At both ends of its travel an actuator's rod runs against a stop on the screw's tip. This part softens the blow.

It sits loose between two brass rings, each 3.5 mm thick and 20.6 across, on a screw shoulder 8 mm in diameter and 12 long. The rings slide on the shoulder and press on it from either side. A tube with a 21 mm bore surrounds it and must not be touched, because tube and screw turn against each other.

The force rises to about 2,100 N before the drive's clutch slips. The rod moves 5 mm per turn of the screw. Lithium grease, -20 to +55 °C, many thousand stops. 4,000 a year.

The shoulder less the two rings leaves 5 mm, which is the thickness. A plain ring of that height can be die cut from sheet, so it needs no mould.

Polyurethane of 92 Shore A stands grease and high pressure. With 18.5 mm outside and an 8.2 mm hole the area is 216 mm², so 2,100 N makes 9.7 MPa. It should then give about 0.8 mm, to be tested, which spreads the stop over 58° of the screw's turn.

Rubber keeps its volume, so it bulges as it shortens. Squeezed to 4.2 mm it closes on the shoulder and grows to about 19.8 mm on average. That is still inside the brass rings and clear of the 21 mm bore, and it is why the outside is well below the rings' 20.6.

The part in build123d (millimetres):

```python
"""Buffer."""

from build123d import *

BUFFER_D, BUFFER_BORE, BUFFER_T = 18.5, 8.2, 5  # 92 Shore A: it gives 0.8 before the clutch slips


def rod(d, z0, z1, mode=Mode.ADD):
    """A round step between two heights."""
    with Locations((0, 0, (z0 + z1) / 2)):
        Cylinder(d / 2, abs(z1 - z0), mode=mode)


def bore(d, z0, z1):
    rod(d, z0, z1, Mode.SUBTRACT)


d = BUFFER_D
hole = BUFFER_BORE
length = BUFFER_T

with BuildPart() as ring:
    rod(d, 0, length)
    bore(hole, 0, length)

result = ring.part
```
